A magnetic angle sensor counts the turns of a robot's left track sprocket. Design what holds it over the end of the drive shaft.

The datum is the outer face of the 4 mm track plate, on the shaft's axis. A magnet on the shaft ends 4.4 mm above that face. The sensor has an M18 × 1 barrel, 30 mm long under a 28 mm head, and comes with a nut 24 mm across flats. Its tip must stand 1 to 2 mm from the magnet. The plate has M4 threads 54 mm in front of the axis and 54 mm behind it. Four bolt heads, 15 mm over the corners, stand at 30 mm fore or aft and 30 mm up or down.

The load is only the 60 g sensor, but it shakes and gets muddy. Five a year.

The sensor's tip sets the height: 4.4 mm of magnet, a 1.6 mm gap and 30 mm of barrel put the seat under its head 36 mm above the plate. A bridge over the shaft supports it from both sides, so it shakes less than on a single arm.

I fold it from 2 mm S235. The legs are 70 mm apart inside, and the feet reach 63 mm out, with 4.5 mm holes at 54 mm for the M4 screws. The strip is 30 mm wide. That carries the 28 mm head and the nut, and passes between the upper and lower bolt heads with about 7 mm to spare on each side. The 18.4 mm hole lets the barrel through.

Laser cutting and four folds make it, and zinc plating keeps rust away. The sensor can be taken off with its bridge by two screws.

CAD program (FreeCAD, mm):

```python
"""Odometer bridge. Holds the odometer over the end of the left drive shaft."""

import math

import FreeCAD as App
import Part
from FreeCAD import Vector

CLEAR = {3: 3.4, 4: 4.5, 5: 5.5, 6: 6.6, 8: 9, 10: 11}
BRIDGE_H = 36
BRIDGE_SPAN = 70
BRIDGE_W = 30
BRIDGE_SCREW = 54
ODOMETER_D = 18
THIN_T = 2


def bent_strip(path, t, r):
    """The section of a folded sheet. One face follows path, the metal lies to its left, r is the inner radius."""
    points = [Vector(0, y, z) for y, z in path]
    ways = [(b - a).normalize() for a, b in zip(points, points[1:])]
    lefts = [Vector(0, -w.z, w.y) for w in ways]
    others = [p + (a + b) * (t / (1 + a.dot(b))) for p, a, b in zip(points, lefts[:1] + lefts, lefts + lefts[-1:])]
    turns_left = [a.cross(b).x > 0 for a, b in zip(ways, ways[1:])]
    radii = [0] + [r + t * left for left in turns_left] + [0]
    other_radii = [0] + [r + t * (not left) for left in turns_left] + [0]
    corners = points + others[::-1]
    radii += other_radii[::-1]
    edges = []
    start = corners[0]
    for k in range(1, len(corners)):
        corner, radius = corners[k], radii[k]
        if radius == 0:
            edges.append(Part.makeLine(start, corner))
            start = corner
            continue
        before = (corner - corners[k - 1]).normalize()
        after = (corners[k + 1] - corner).normalize()
        half = before.getAngle(after) / 2
        arc_start = corner - before * (radius * math.tan(half))
        arc_end = corner + after * (radius * math.tan(half))
        middle = corner + (after - before).normalize() * (radius / math.cos(half) - radius)
        edges.append(Part.makeLine(start, arc_start))
        edges.append(Part.Arc(arc_start, middle, arc_end).toShape())
        start = arc_end
    edges.append(Part.makeLine(start, corners[0]))
    return Part.Face(Part.Wire(edges))


leg, top, toe = BRIDGE_SPAN / 2, BRIDGE_H - THIN_T, BRIDGE_SCREW + 9
strip = bent_strip([(-toe, 0), (-leg, 0), (-leg, top), (leg, top), (leg, 0), (toe, 0)], THIN_T, THIN_T)
bridge = strip.translated(Vector(-BRIDGE_W / 2, 0, 0)).extrude(Vector(BRIDGE_W, 0, 0))
bridge = bridge.cut(Part.makeCylinder(ODOMETER_D / 2 + 0.2, BRIDGE_H))
for y in (-BRIDGE_SCREW, BRIDGE_SCREW):
    bridge = bridge.cut(Part.makeCylinder(CLEAR[4] / 2, THIN_T, Vector(0, y, 0)))

result = bridge
Part.show(result)
```
